A flanged ball nut has to push a router's carriage along its beam, and this piece joins the two. With the screw's axis as datum, the nut has a 36 mm body and a 58 mm flange, cut to 44 mm from front to back, with six M6 holes on a 47 mm circle, at 45, 90 and 135 degrees from the forward direction and opposite; the carriage's seat lies 22.5 mm in front, in a groove 62.2 mm high, with four M6 clearance holes 12 mm either way along the axis and 25 mm above and below it. The piece runs in a channel whose floor is 25.5 mm behind the axis and 24 mm high to each side, widening on a slant to 38 mm at 12 mm behind the axis. If the drive hits a stop, 8 kN passes through; 300 are needed a year.

The 8 kN acts 22.5 mm from the seat, a moment of 180 N m. On a 40 mm long foot, the rear pair of screws is 32 mm from the tipping edge and shares 5.6 kN, which M6 threads 14 mm deep in 6061 hold.

The block is milled from plate, 62 mm high to fit the carriage's groove and 44.5 mm deep. Its back lies 22 mm behind the axis, 3.5 mm off the channel's floor. Square rear corners would hit the channel's slanted walls, so they have 8 mm chamfers.

The bore is 36.2 mm. Its 0.2 mm of play lets the nut settle on the screw's own axis before the flange is tightened. The wall behind the bore is 3.9 mm; the thrust enters through the flange and its screws, not there. The thinnest walls, 2.4 mm, are around the flange's threads, toward the bore, the back and the foot's threads. When the nut pulls away from the block, the 8 kN puts 1.3 kN on each of the six screws, which an M6 thread in 6061 holds with such a wall. The flange's threads and the foot's threads are placed so that they don't meet.

CAD program (CadQuery, mm):

```python
"""X nut housing. The screw's axis is z, with the origin at mid-length; front is -x and up is +y. The nut's flange bears on the face at z = -20."""

from math import cos, radians, sin
import cadquery as cq

PITCH = {2.5: 0.45, 3: 0.5, 4: 0.7, 5: 0.8, 6: 1, 8: 1.25, 10: 1.5}
TAP_DRILL = {2.5: 2.05, 3: 2.5, 4: 3.3, 5: 4.2, 6: 5, 8: 6.8, 10: 8.5}
LEAD_IN = 0.5
DEPTH = dict(housing=14)  # of blind threads and pin holes


def grid(first, second):
    return [(a, b) for a in first for b in second]


def both(size, about=0):
    return about - size, about + size


def circle(diameter, angles):
    return [(diameter / 2 * cos(radians(a)), diameter / 2 * sin(radians(a))) for a in angles]


RAIL_SEAT_X = 25.5
X_GUIDE = dict(block=(44, 30, 77.5))
X_NUT = dict(body=36, circle=47, screw=6)
NUT_ANGLES = (45, 90, 135, 225, 270, 315)
NUT_FLOAT = 0.2
X_SCREW_X = 18
BLOCK_TOP_X = RAIL_SEAT_X - X_GUIDE["block"][1]
X_HOUSING_L, X_HOUSING_H, X_HOUSING_BACK, X_HOUSING_CHAMFER = 40, 62, 22, 8
X_HOUSING_SCREWS = grid(both(12), both(25))


def tapped(face, spots, size, depth):
    """A blind thread, drilled three pitches deeper."""
    thread = face.pushPoints(spots).circle(size / 2).extrude(depth)
    drill = face.pushPoints(spots).circle(TAP_DRILL[size] / 2).extrude(depth + 3 * PITCH[size])
    return thread.union(drill)


def nut_holes(nut):
    return circle(nut["circle"], NUT_ANGLES)


X_HOUSING_FRONT, X_HOUSING_FOOT = BLOCK_TOP_X - X_SCREW_X, [(z, y) for y, z in X_HOUSING_SCREWS]
length = X_HOUSING_L
nut = X_NUT
screws = X_HOUSING_FOOT

size = nut["screw"]
flange_face = cq.Workplane("XY", origin=(0, 0, -length / 2))
front_face = cq.Workplane("YZ", origin=(X_HOUSING_FRONT, 0, 0))

housing = (
    cq.Workplane("XY", origin=(X_HOUSING_FRONT, 0, 0))
    .box(X_HOUSING_BACK - X_HOUSING_FRONT, X_HOUSING_H, length, centered=(False, True, True))
    .edges("|Z and >X")
    .chamfer(X_HOUSING_CHAMFER)
)

# A fitted bore with its lead-in.
housing = (
    housing.cut(flange_face.circle((nut["body"] + NUT_FLOAT) / 2).extrude(length))
    .faces("<Z")
    .edges("%CIRCLE")
    .chamfer(LEAD_IN)
)

housing = housing.cut(tapped(flange_face, nut_holes(nut), size, DEPTH["housing"]))
housing = housing.cut(tapped(front_face, screws, size, DEPTH["housing"]))

result = housing
```
